A sprayer bottle must let off air by itself at about 3.2 bar, and also when the user pulls a button. Design the moving part of that valve. It works in damp air with traces of plant feed or cleaner.

Heights are from the top of the head's deck, on the valve's axis:
- Deck: 3 mm thick, with a 3.8 mm hole; pressure is below.
- Seal: O-ring 3 × 1.5 mm, squeezed to 1.3 mm on the deck when shut.
- Spring: 6.6 mm outside, 5.4 mm inside, 5.6 N at a length of 23.7 mm. It bears up against the cap.
- Cap: underside at 26.5 mm, 2.3 mm thick, with a 4.3 mm hole.
- Button: put on from above after the cap, its foot at 29.5 mm. It has a 3.3 mm hole, 6.5 mm long, then a 4.3 mm recess.

The lift must stop at 2 mm. Quantity: 500,000 a year.

Acetal suits a part that may sit still for months and must then move: it slides well and hardly takes up water. It is injection moulded along its length, with one slide forming pin and sealing face, so that no seam crosses the seal.

The O-ring is stretched over a 3.2 mm pin, so its seal circle is about 4.7 mm, or 17.3 mm². With 5.6 N that opens at 0.32 MPa. The pin leaves 0.3 mm all round in the hole for air, and is 5.5 mm long, so that it stays in the hole at full lift.

A 6.9 mm flange, 1.5 mm thick, carries the spring. Above it, a 5.1 mm foot centres the coils. The stem is 3.9 mm, and a second 5.1 mm collar on it meets the cap after 2 mm.

On top, two barbed prongs pass through the button's hole and spread in its recess. The opening pressure follows the spring, with no adjustment.

CAD program (OpenSCAD, mm):

```openscad
// Relief poppet.
//
// The part's z = 0 is the underside of its flange, 1.3 mm above the deck's top when shut.
// RIM_Z (the cap's underside), DECK_TOP, POPPET_Z and BUTTON_Z are heights from the head's lower rim, 40 mm below the deck's top.

$fn = 96;

RIM_Z = 66.5;
DECK_TOP = 40;
CAP_T = 2.3;
RELIEF_GAP = 1.3;
RELIEF_LIFT = 2;
POPPET_D = 6.9;
POPPET_T = 1.5;
POPPET_PIN = 3.2;
POPPET_PIN_L = 5.5;
POPPET_STEM = 3.9;
POPPET_COLLAR = 5.1;
BUTTON_SNAP = [3.3, 6.5, 0.3, 2.2, 1, 2.2];  // hole, length, barb, width, slit, nose: two barbed prongs that pass through a hole of that diameter and length
POPPET_Z = DECK_TOP + RELIEF_GAP;
BUTTON_Z = RIM_Z + CAP_T + 0.7;
eps = 0.01;

// The prongs of a snap, standing on z = 0, with a root that sinks eps below it.
module prongs(snap) {
    hole = snap[0];
    length = snap[1];
    barb = snap[2];
    width = snap[3];
    slit = snap[4];
    nose = snap[5];
    r = hole / 2 - 0.05;
    catch = length + 0.1;
    fillet = 0.4 * slit;

    difference() {
        intersection() {
            rotate_extrude()
                polygon([
                    [0, -eps], [r, -eps], [r, catch], [hole / 2 + barb, catch], [hole / 2 + barb, catch + 0.5],
                    [r - 0.25, catch + nose], [0, catch + nose],
                ]);
            // blade
            cube([2 * hole, width, 4 * catch], center = true);
        }
        // slot
        translate([0, 0, catch])
            rotate([90, 0, 0])
                linear_extrude(2 * width, center = true)
                    offset(r = fillet)
                        square([slit - 2 * fillet, 2 * catch - 2 * fillet], center = true);
    }
}

stem = POPPET_STEM / 2;
collar = POPPET_COLLAR / 2;
stop = RIM_Z - RELIEF_LIFT - POPPET_Z;
top = BUTTON_Z - POPPET_Z;

// pin that the O-ring is stretched on, flange, and stem with the collar that stops it under the cap
module poppet() {
    rotate_extrude()
        polygon([
            [0, -POPPET_PIN_L], [1.3, -POPPET_PIN_L], [POPPET_PIN / 2, -1.4], [POPPET_PIN / 2, 0],
            [POPPET_D / 2, 0], [POPPET_D / 2, POPPET_T], [collar, POPPET_T], [stem, 2 * POPPET_T],
            [stem, stop - 2], [collar, stop - 1], [collar, stop], [stem, stop], [stem, top], [0, top],
        ]);
    translate([0, 0, top])
        prongs(BUTTON_SNAP);
}

poppet();
```
